- The half of a toy robot's right upper arm that faces the body. It joins the shoulder to the elbow and holds the poses a child sets.
- Datum: the arm's seam plane and the shoulder axis. The elbow axis is 32 mm below and square to the seam.
- Shoulder: a drive piece with a 9 mm spigot and an 11 mm shoulder face, 12 mm inside the seam. The arm hangs 4 degrees outward from its axis. A 14 mm hub sits on the spigot 4.3 mm beyond that face. Between hub and arm goes a ring of 1.5 mm rubber cord that needs 0.2 mm of squeeze.
- Elbow: the forearm's tongue, 4.8 mm thick, is centred on the seam. Its stop flats lie 5.6 mm from the elbow axis. A rubber ring, 6 mm inside with 1.5 mm cord, lies against it and needs 0.25 mm of squeeze.
- The outer half closes on the seam; its 5 mm elbow pivot stands 2.6 mm past it. Its 4.6 mm screw post, 16 mm below the shoulder axis, stands 1 mm past it. Two 2.2 mm screws with 4.2 mm heads hold the halves together.
- Holding torque: about 60 N mm at the shoulder and 50 N mm at the elbow.

Both joints hold by squeezed rubber, so the faces behind the rings matter most. At the shoulder the shell, mostly 1.5 mm of ABS, thickens to 3 mm over a 14.5 mm pad. That leaves 1.3 mm for the 1.5 mm cord. The pad leans 4 degrees, and its 9.4 mm hole clears the spigot.

At the elbow a 12.2 mm cheek stands 2.6 mm from the seam, so its screw draws it tight on the pivot's end and not on the tongue. A groove in the cheek leaves the ring 1.25 mm. The squeeze thus comes from moulded sizes, however hard the screw is driven.

The arm's lower end is a wall 5.6 mm above the elbow, which stops the tongue both straight and bent. A second screw sits in a well halfway down, where a 1 mm deep socket locates the outer half. Both heads face the body, out of sight. The half is moulded with its seam side on the core, so nothing needs a side core.

The part in CadQuery (millimetres):

```python
"""Right upper arm inner."""

import math
import cadquery as cq

UPPER_ARM = 32  # shoulder to elbow
ARM_SPLAY = 4  # degrees that the arm hangs outward from the drive piece's axis
WALL = 1.5
DRAFT = math.tan(math.radians(1.5))
CORE_DRAFT = math.tan(math.radians(0.7))
CLEAR_D = 2.4
POST_D, WELL_D, WELL_BOSS_D = 4.6, 4.7, 7
POST_SPIGOT = 1  # a post stands this far past the seam, and locates the other half
WELL_FLOOR = 2.4  # seam to the underside of a screw's head


def block(levels, radius, inset=0):
    """A faceted body through levels (height, half width, low, high); with inset, the room inside it."""
    top = levels[-1][0]
    sketches = [
        cq.Sketch()
        .rect(2 * (half - inset), high - low - 2 * inset)
        .vertices()
        .fillet(max(radius - inset, 0.4))
        .moved(cq.Location(cq.Vector(0, (low + high) / 2, z - inset * (z == top))))
        for z, half, low, high in levels
    ]
    return cq.Workplane("XY").placeSketch(*sketches).loft(ruled=True)


def peg(at, d, z0, z1, draft=0):
    """A round pin or hole along Z, d across at z0; a positive draft narrows it toward z1."""
    base, high = cq.Vector(*at, z0), z1 - z0
    if draft:
        return cq.Workplane(obj=cq.Solid.makeCone(d / 2, d / 2 - draft * high, high, base))
    return cq.Workplane(obj=cq.Solid.makeCylinder(d / 2, high, base))


def running(steps):
    """The running total of the steps, from 0."""
    run = [0]
    for step in steps:
        run.append(run[-1] + step)
    return run


def place_in(values, s):
    """How many of the rising values are not above s."""
    return sum(value <= s for value in values)


def row_at(rows, s):
    """The row at s, on smooth curves that pass through the given rows and never overshoot them."""
    s = min(max(s, rows[0][0]), rows[-1][0])
    k = min(place_in([row[0] for row in rows], s), len(rows) - 1) - 1

    def rate(j, i):
        return (rows[j + 1][i] - rows[j][i]) / (rows[j + 1][0] - rows[j][0])

    def slope(j, i):
        p, q = rate(max(j - 1, 0), i), rate(min(j, len(rows) - 2), i)
        return 2 * p * q / (p + q) if p * q > 0 else 0

    step = rows[k + 1][0] - rows[k][0]
    t = (s - rows[k][0]) / step
    return [
        (1 - t) ** 2 * ((1 + 2 * t) * rows[k][i] + t * step * slope(k, i))
        + t * t * ((3 - 2 * t) * rows[k + 1][i] + (t - 1) * step * slope(k + 1, i))
        for i in range(len(rows[0]))
    ]


def arch(row, lean=DRAFT, count=8):
    """Points (across, height) over a row (place, from, to, height, fullness). Fullness 2 is an ellipse, 5 nearly square."""
    _, a0, a1, high, full = row
    crest = (a0 + a1) / 2
    quarters = []
    for rim in (a0, a1):
        wide, fine = rim - crest, []
        for k in range(61):
            c, s = math.cos(k * math.pi / 120), math.sin(k * math.pi / 120)
            u, v = (value / (c ** full + s ** full) ** (1 / full) for value in (c, s))
            fine.append((crest + u * (wide - v * math.copysign(min(lean * high, abs(wide) / 2), wide)), high * v))
        run = running(math.dist(p, q) for p, q in zip(fine, fine[1:]))
        quarter = []
        for k in range(count):
            s = run[-1] * k / count
            j = place_in(run, s) - 1
            t = (s - run[j]) / (run[j + 1] - run[j])
            quarter.append(tuple(p + t * (q - p) for p, q in zip(fine[j], fine[j + 1])))
        quarters.append(quarter)
    return [*quarters[0], (crest, high), *reversed(quarters[1])]


def control_curve(points):
    """The uniform cubic B-spline with these control points, drawn through its knots."""
    p = [cq.Vector(*point) for point in points]
    knots = [
        p[0],
        (p[1] * 3 + p[2] * 7 + p[3] * 2) * (1 / 12),
        *[(a + b * 4 + c) * (1 / 6) for a, b, c in zip(p[2:-4], p[3:-3], p[4:-2])],
        (p[-2] * 3 + p[-3] * 7 + p[-4] * 2) * (1 / 12),
        p[-1],
    ]
    return cq.Edge.makeSpline(
        knots,
        tangents=[(p[1] - p[0]) * 3, (p[-1] - p[-2]) * 3],
        parameters=[float(k) for k in range(len(knots))],
        scale=False,
    )


def hump(rows, inset=0):
    """A sculpted half body on the seam, lofted through rows. A positive inset gives the room inside it."""
    def offset_row(s):
        row = row_at(rows, s)
        near = [(row_at(rows, s + inset * math.sin(t / 4)), inset * math.cos(t / 4)) for t in range(-6, 7)]
        return [s, max(r[1] + d for r, d in near), min(r[2] - d for r, d in near), min(r[3] - d for r, d in near), row[4]]

    def change(a, b):
        return max(abs(p - q) for p, q in zip(a[1:4], b[1:4]))

    first, last = rows[0][0] + inset, rows[-1][0] - inset
    fine = [offset_row(first + (last - first) * k / 150) for k in range(151)]
    run = running(math.hypot(b[0] - a[0], change(a, b)) for a, b in zip(fine, fine[1:]))
    count = min(max(round(run[-1] / 2.5), 8), 26)
    spaced = [(s, *row) for s, row in zip(run, fine)]
    stations = [row_at(spaced, run[-1] * k / count)[1:] for k in range(count + 1)]
    sections = []
    for k, row in enumerate(stations):
        before, after = stations[max(k - 1, 0)], stations[min(k + 1, count)]
        steep = min(math.hypot(1, change(before, after) / (after[0] - before[0])), 3)
        points = [(a, row[0] + DRAFT * h * (1 - 2 * k / count), h) for a, h in arch(row, DRAFT * steep)]
        sections.append(cq.Wire.assembleEdges([control_curve(points)]))
    skin = cq.Workplane(obj=cq.Solid.makeLoft(sections)).faces("%BSPLINE").val()
    edges = sorted(skin.Edges(), key=lambda edge: edge.positionAt(0.5).z)
    rims, arches = edges[:2], edges[2:]
    chords = [cq.Edge.makeLine(edge.startPoint(), edge.endPoint()) for edge in arches]
    ends = [cq.Face.makeFromWires(cq.Wire.assembleEdges([edge, chord])) for edge, chord in zip(arches, chords)]
    seam = cq.Face.makeFromWires(cq.Wire.assembleEdges([rims[0], chords[0], rims[1], chords[1]]))
    return cq.Workplane(obj=cq.Solid.makeSolid(cq.Shell.makeShell([skin, *ends, seam])))


ARM_FACE = 12  # seam to the face that bears on the drive piece
ARM_SPIGOT_D, ARM_FACE_T, ARM_FACE_D = 9, 3, 14.5  # the face is thick where the drive piece and its hub hold it
ELBOW = (0, -UPPER_ARM)
CHEEK_D = 12.2
CHEEK_FACE = 6.5
TONGUE_T = 2.4
ARM_END = 5.6  # the elbow's axis to the end of the upper arm, which stops the tongue both ways
ELBOW_WELL = 4.4  # seam to the head of the elbow's screw
ARM_SCREW = (0, -16)
ELBOW_RING_ROOM = 1.25
RING_GROOVE = (5.9, 9.8)
FORK_PLAY = 0.2
ARMOUR_IN = ((0, 10.5, -11, 12.8), (ARM_FACE + 2, 9.8, -9.6, 12.3))
ARMOUR_DISC = ((3, 15.6), (6.3, 15.2), (8.9, 14.5), (9.4, 13), (11.3, 12.3), (11.9, 9))
ARMOUR_DISC_DROP = 1
RIGHT_ARM = ((ELBOW[1] + ARM_END, -6, 6, 7.2, 2.8), (-24.6, -6.8, 6.8, 8.2, 2.8), (-18, -8.6, 8.6, 10.2, 2.8),
             (-9.5, -9.6, 9.6, 11.4, 2.8), (-4, -9.6, 9.6, 11.2, 2.8))


def on_stub(body):
    """Turns a body onto the drive piece's axis, as an inner half sees it."""
    return body.rotate((0, 0, 0), (1, 0, 0), -ARM_SPLAY)


def right_arm_form(inset=0):
    disc = [(r - inset, depth - inset) for r, depth in (ARMOUR_DISC[2::2] if inset else ARMOUR_DISC)]
    r0, depth0 = disc[0]
    tip = depth0 + CORE_DRAFT * r0  # ends that lie along the pull have draft
    profile = [(-tip, 0), *[(-depth, r) for r, depth in disc], *[(depth, r) for r, depth in disc[::-1]], (tip, 0)]
    armour_disc = (
        cq.Workplane("XY", origin=(0, -ARMOUR_DISC_DROP, 0))
        .polyline(profile)
        .close()
        .revolve(180, (0, 0, 0), (1, 0, 0))
    )
    return (
        block(ARMOUR_IN, 2, inset)
        .union(armour_disc)
        .union(hump(RIGHT_ARM[1:] if inset else RIGHT_ARM, inset))
        .cut(on_stub(peg((0, 0), 70, ARM_FACE - inset, 20)))
    )


skin = right_arm_form()
room = (
    right_arm_form(WALL)
    .cut(peg(ARM_SCREW, WELL_BOSS_D, 0, 30, -CORE_DRAFT))
    .cut(on_stub(peg((0, 0), ARM_FACE_D, ARM_FACE - ARM_FACE_T, ARM_FACE, -0.3)))
)

face = TONGUE_T + FORK_PLAY
cheek = (
    cq.Workplane("XZ", origin=(*ELBOW, 0))
    .polyline([(0, face), (CHEEK_D / 2, face), (CHEEK_D / 2 - 0.1, CHEEK_FACE - 0.5),
               (CHEEK_D / 2 - 0.6, CHEEK_FACE), (0, CHEEK_FACE)])
    .close()
    .revolve(360, (0, 0, 0), (0, 1, 0))
)
bridge = (
    cq.Workplane("XY", origin=(0, ELBOW[1] + (ARM_END + 1) / 2, face))
    .rect(8, ARM_END + 1)
    .extrude(4.6 - face, taper=1.5)
)
shell = (
    skin.union(cheek)
    .union(bridge)
    .cut(room)
    .cut(peg(ELBOW, 9, CHEEK_FACE - 0.4, CHEEK_FACE + 0.01).cut(peg(ELBOW, 7.6, 0, 9)))
)

# screw wells
shell = (
    shell.cut(peg(ARM_SCREW, POST_D + 0.15, 0, POST_SPIGOT))
    .cut(peg(ARM_SCREW, CLEAR_D, 0, WELL_FLOOR + 1))
    .cut(peg(ARM_SCREW, WELL_D, WELL_FLOOR, 30, -CORE_DRAFT))
    .cut(peg(ELBOW, CLEAR_D, 0, CHEEK_FACE))
    .cut(peg(ELBOW, WELL_D, ELBOW_WELL, CHEEK_FACE + 1))
)

# stub hole and the elbow's ring groove
stub_at = (0, (ARM_FACE - ARM_FACE_T / 2) * math.sin(math.radians(ARM_SPLAY)))
shell = (
    shell.cut(peg(stub_at, ARM_SPIGOT_D + 0.4, ARM_FACE - ARM_FACE_T - 1, ARM_FACE + 1))
    .cut(peg(ELBOW, RING_GROOVE[1], TONGUE_T, TONGUE_T + ELBOW_RING_ROOM).cut(peg(ELBOW, RING_GROOVE[0], 0, CHEEK_FACE)))
)

result = shell
```
